- Sits between a band wheel's hub and the ball bearing behind it, and turns with both.
- Shaft: 45.02 mm where the part sits.
- Bearing: 6310, 50 mm bore. Its inner ring is about 69 mm outside; seal and outer ring stand still beyond that. Its front face is the datum.
- Hub: a flat face 82 mm across, 2 mm in front of the datum.
- The fixed housing's front is level with the bearing.
- Clamped by the wheel's M10 end screw, up to 25 kN.
- Sealed from most coolant, at 58 rpm.
- 400 needed a year.

Without a spacer the 82 mm hub would rub on the parts of the bearing that stand still. The part has to hold hub and bearing 2 mm apart and touch only the inner ring.

That makes it a plain ring of 2 mm cold-rolled DC01. The sheet's own faces are parallel enough to clamp between, so it is laser cut, tumbled to remove the burr, and oiled. Turning such a thin ring would be slower and harder to hold.

The outside is 62 mm. It stays 3.5 mm inside the inner ring's edge and so well clear of the seal. The bearing's 50 mm bore has a corner rounding of about 2 mm, so contact starts at 54 mm. This leaves 729 mm² of contact, and 25 kN presses on it with 34 MPa, which is still little for DC01.

The bore is 45.3 mm, which slides over the shaft by hand and is near enough to centre.

The model, in build123d:

```python
"""Bearing spacer."""

from functools import cache
from build123d import *

WHEEL_BEARING = (50, 110, 27)
WHEEL_BEARING_N = 7
DRIVE_HUB_N = 36
DRIVE_BORE = 45
CUT = Mode.SUBTRACT
ON_BASE = (Align.CENTER, Align.CENTER, Align.MIN)


@cache
def ring(bore, outside, length):
    with BuildPart() as part:
        Cylinder(outside / 2, length, align=ON_BASE)
        if bore:
            Cylinder(bore / 2, length, align=ON_BASE, mode=CUT)
    return part.part


SPACER_L = DRIVE_HUB_N - WHEEL_BEARING_N - WHEEL_BEARING[2]

result = ring(DRIVE_BORE + 0.3, 62, SPACER_L)
```
